- Driven pulley on the upright spindle of a grinder's chuck. Three SPA belts, 15 mm apart, come from a pulley of 100 mm pitch diameter; the chuck must turn 1.8 times slower.
- Datum: the lower face of a sleeve on the spindle, against which the pulley is clamped. The belts' middle plane lies 38 mm above it.
- Spindle: a 54.98 mm seat with a key 16 mm wide, standing 4 mm proud. A tab washer and a 70 mm locknut press upward 28 mm below the datum. This clamp also sets the taper bearings.
- A fixed bearing housing, 122 mm in diameter, begins 2 mm above the datum. From 65.5 mm up, a fixed oil rib runs out from it to one side.
- Guard: floor 33 mm below the datum, nearest wall 99 mm from the axis.
- Torque: 57 N m in roughing; 120 N m if the chuck stalls at 105 bar (1.8 x 10.5 N/mm² x 40 cm³/2π).
- Up to 225 rev/min; 60 a year.

The belts run level with the bearing housing while the hub sits below it, so the pulley is a bell that reaches up round the housing.

- **Bell:** its 132 mm bore clears the 122 mm housing by 5 mm all round. The rim ends 63 mm above the datum, 2.5 mm short of the oil rib.
- **Rim:** 180 mm pitch diameter gives 1:1.8 from 100 mm. The outside, 185.5 mm, passes 6 mm from the guard. Under the grooves 13 mm of iron remain.
- **Hub:** 28 mm long between sleeve and washer. Both faces are turned, since the bearings' setting passes through them. The 55 mm bore is broached for the key, and a 1 mm chamfer at its top leads it on to the seat.
- **Process:** sand-cast iron, turned all over. Cut from solid, the hollow alone would waste π x 6.6² x 6.3 cm³ x 7.2 g/cm³ = 6.2 kg.

The model, in FreeCAD:

```python
"""Chuck pulley. A bell round the lower bearing

Heights are counted from the machine's zero, where the brief's datum lies at z = 768.
The finished piece has its origin at the chuck's underside, 153 mm above that datum.
"""

import math
import FreeCAD as App
import Part
from FreeCAD import Vector

UP = Vector(0, 0, 1)
CHUCK_UNDER = 921
CHUCK_BELT_Z = 806
CHUCK_BELTS = 3
CHUCK_PULLEY_D = 180
CHUCK_HUB_Z = (740, 768)
BELT_PITCH = 15
KEYS = {55: (16, 10, 6)}  # width, height, depth in the shaft


def around(middle, width):
    return middle - width / 2, middle + width / 2


def outline(points):
    """A face in XZ through corners (u, v), (u, v, radius) or (u, v, -chamfer)."""
    places = [Vector(p[0], 0, p[1]) for p in points]
    corners = []
    for i, p in enumerate(places):
        size = points[i][2] if len(points[i]) == 3 else 0
        if not size:
            corners.append((p, None, p))
            continue
        a = (places[i - 1] - p).normalize()
        b = (places[(i + 1) % len(places)] - p).normalize()
        if size < 0:
            corners.append((p - a * size, None, p - b * size))
        else:
            half = a.getAngle(b) / 2
            length = size / math.tan(half)
            middle = p + (a + b).normalize() * (size / math.sin(half) - size)
            corners.append((p + a * length, middle, p + b * length))

    edges = []
    for i, (start, middle, end) in enumerate(corners):
        if middle is not None:
            edges.append(Part.Arc(start, middle, end).toShape())
        elif start != end:
            edges.append(Part.LineSegment(start, end).toShape())
        edges.append(Part.LineSegment(end, corners[(i + 1) % len(corners)][0]).toShape())
    return Part.Face(Part.Wire(edges))


def turned(profile):
    """A profile of (radius, z) revolved about z."""
    return outline(profile).revolve(Vector(0, 0, 0), UP, 360)


def lead_in(d, z, way, size=1):
    """A chamfer at the mouth of a bore on the z axis, which opens toward way."""
    return turned([(0, z), (d / 2 + size, z), (d / 2, z - way * size), (0, z - way * size)])


def keyed_bore(d, span):
    width, height, depth = KEYS[d]
    length = span[1] - span[0]
    bore = Part.makeCylinder(d / 2, length, Vector(0, 0, span[0]))
    keyway = Part.makeBox(d / 2 - depth + height + 0.3, width, length, Vector(0, -width / 2, span[0]))
    return bore, keyway


def vee_section(r, over, under, z):
    """An SPA section, 11 wide at the pitch radius r, with flanks of 38 degrees."""
    slope = math.tan(math.radians(19))
    top, bottom = 5.5 + over * slope, 5.5 - under * slope
    return [(r - under, z - bottom), (r + over, z - top), (r + over, z + top), (r - under, z + bottom)]


def vee_grooves(pitch_d, count, z=0):
    return [turned(vee_section(pitch_d / 2, 3.5, 11, z + BELT_PITCH * (k - (count - 1) / 2))) for k in range(count)]


r, (z0, z1), (under, top) = CHUCK_PULLEY_D / 2 + 2.75, around(CHUCK_BELT_Z, 50), CHUCK_HUB_Z
piece = turned([(0, under), (42, under, -1), (42, 748, 2), (76, 748, 6), (76, z0 - 8), (r, z0), (r, z1, -0.5), (66, z1, -1), (66, top, 2), (0, top)])
for groove in vee_grooves(CHUCK_PULLEY_D, CHUCK_BELTS, CHUCK_BELT_Z):
    piece = piece.cut(groove)
for tool in keyed_bore(55, CHUCK_HUB_Z):
    piece = piece.cut(tool)
piece = piece.cut(lead_in(55, top, 1))

# Moves the origin from the machine's zero to the chuck's underside
result = piece.translated(Vector(0, 0, -CHUCK_UNDER))
Part.show(result)
```
